This is the rear wall of a running robot's torso frame, 30 a year, and it shares a 400 N m fore-and-aft moment with a front wall 120 mm away. From the centre line and the hip axes' height, pieces in front of it have M4 threads at (±25, 221 and 234), (±53, 310 and 457), (±38, 472) and (0, 524), and M3 threads at (±102.5, 477 and 543) and (±28, 555). Behind it, M3 screws hold shells at (±26, 262), (±52, 322) and (±78, 522), M4 studs carry a cooling pack at (±58, 342) and (±62, 494), a cable's grommet needs a 24 mm hole at (0, 270), thin cables pass at (0, 494), and fans draw air through at heights 352 to 428. A battery 168 mm wide stands 5 mm in front of the plate, at heights 314 to 452, between two trays that close this gap above and below.

The moment pulls or pushes the plate with 400 / 0.12 = 3.3 kN. Flat 6061 sheet, 4 mm thick, is enough: beside the large air window some 157 mm² remain, which gives 21 MPa. Laser cutting makes outline, windows and holes in one go, and only the threads and the reaming of two dowel holes follow.

The outline is 62 mm wide at the waist, where four M4 screws hold it, and widens to 214 at the shoulders. Pieces in front are screwed on through clearance holes. Shells and pack come from behind, so their M3 and M4 threads are in the plate itself, and no nuts are needed inside.

At the waist the screws alone would let the plate slip under the peak moment: four M4, tightened to some 4 kN each, hold 4 x 4 x 0.15 = 2.4 kN by friction, against 3.3, and their holes leave 0.25 mm of play each way. So the plate has two reamed 4 mm holes at (±16, 227), for dowels pressed through them into the piece in front. Each dowel takes 1.7 kN and presses on the plate with 104 MPa, which 6061 bears. The designer of the piece in front is asked for the same two holes, through its wall, which is some 7 mm thick there; dowels 10 mm long sit 6 mm deep in it. Both pieces are reamed together, with the plate screwed on, because a laser places holes only to some 0.1 mm.

The fans' air passes a window 100 mm wide and 100 high. The battery covers it, so air reaches it only from the two sides, through some 2 x 129 x 5 = 1300 mm²; the rest goes round the plate's edges. The thin cables use a second one above it. Three more windows take out weight. All their corners are rounded.

CAD program (CadQuery, mm):

```python
"""Rear frame plate. Drawn flat: X across the robot, Y up."""

import cadquery as cq

CLEARANCE = {3: 3.4, 4: 4.5}
YOKE_PAD_FROM, YOKE_PAD_Y = 214, 31
YOKE_SCREW_Y, YOKE_SCREW_Z = 25, (221, 234)
FRAME_T = 4
SHOULDER_PLATE_Y, SHOULDER_PLATE_THICK = 99, 7
SHOULDER_PLATE_SCREW_Z = (477, 543)
TOP_PLATE_LOW, TOP_PLATE_TOP, TOP_PLATE_SCREW_Y = 551, 559, 28
SHELL_SCREWS = {"back": [(-52, 322), (52, 322), (-78, 522), (78, 522)], "belly": [(-26, 262), (26, 262)]}
BATTERY_LOW, BATTERY_TOP = 314, 452
RAIL_HIGH, RAIL_PLAY, RAIL_SCREW_Y = 8, 0.4, 53  # the two trays that the battery slides between
POWER_UNIT_SCREWS = [(-38, 472), (38, 472), (0, 524)]
TRUNK_WAY = (0, 270, 24)
PACK_POSTS = [(side * y, z) for side in (-1, 1) for y, z in ((58, 342), (62, 494))]

FRAME_SCREWS = [(side * (SHOULDER_PLATE_Y + SHOULDER_PLATE_THICK / 2), z) for side in (-1, 1) for z in SHOULDER_PLATE_SCREW_Z]
TOP_SCREWS = [(side * TOP_PLATE_SCREW_Y, (TOP_PLATE_LOW + TOP_PLATE_TOP) / 2) for side in (-1, 1)]
YOKE_SCREWS = [(side * YOKE_SCREW_Y, z) for side in (-1, 1) for z in YOKE_SCREW_Z]
YOKE_DOWELS = [(side * 16, 227) for side in (-1, 1)]  # they take the peak moment's pull, which the screws' friction doesn't hold
RAIL_Z = BATTERY_LOW, BATTERY_TOP + 2 * RAIL_PLAY
RAIL_SCREWS = [(side * RAIL_SCREW_Y, z + way * RAIL_HIGH / 2) for side in (-1, 1) for z, way in zip(RAIL_Z, (-1, 1))]

# Clearance holes by screw size, and threads by size.
clear = {3: FRAME_SCREWS + TOP_SCREWS, 4: YOKE_SCREWS + RAIL_SCREWS + POWER_UNIT_SCREWS}
threads = {3: SHELL_SCREWS["back"] + SHELL_SCREWS["belly"], 4: PACK_POSTS}


def window(x0, x1, y0, y1, radius):
    """A block with rounded corners, as thick as the plate."""
    return (
        cq.Workplane("XY")
        .center((x0 + x1) / 2, (y0 + y1) / 2)
        .rect(x1 - x0, y1 - y0)
        .extrude(FRAME_T)
        .edges("|Z")
        .fillet(radius)
    )


def drilled(body, points, d):
    return body.cut(cq.Workplane("XY").pushPoints(points).circle(d / 2).extrude(FRAME_T))


# Corners (x, y, radius) of the half at positive x
half = [
    (YOKE_PAD_Y, YOKE_PAD_FROM, 4),
    (YOKE_PAD_Y + 2, 246, 20),
    (58, 292, 30),
    (74, 380, 60),
    (76, 450, 20),
    (107, 468, 4),
    (107, 549, 4),
    (48, 549, 6),
    (38, 560, 4),
]
corners = half + [(-x, y, radius) for x, y, radius in reversed(half)]

plate = cq.Workplane("XY").polyline([(x, y) for x, y, _ in corners]).close().extrude(FRAME_T)
for x, y, radius in corners:
    corner = cq.selectors.BoxSelector((x - 1, y - 1, 0), (x + 1, y + 1, FRAME_T))
    plate = plate.edges("|Z").edges(corner).fillet(radius)

windows = [window(-34, 34, 290, 332, 10), window(-50, 50, 346, 446, 10), window(-50, 50, 482, 514, 8)]
windows += [window(-95, -72, 478, 512, 8), window(72, 95, 478, 512, 8)]
for opening in windows:
    plate = plate.cut(opening)
plate = drilled(plate, [TRUNK_WAY[:2]], TRUNK_WAY[2])

for size, points in clear.items():
    plate = drilled(plate, points, CLEARANCE[size])
plate = drilled(plate, YOKE_DOWELS, 4)  # reamed together with the yoke
for size, points in threads.items():
    plate = drilled(plate, points, size)

result = plate
```
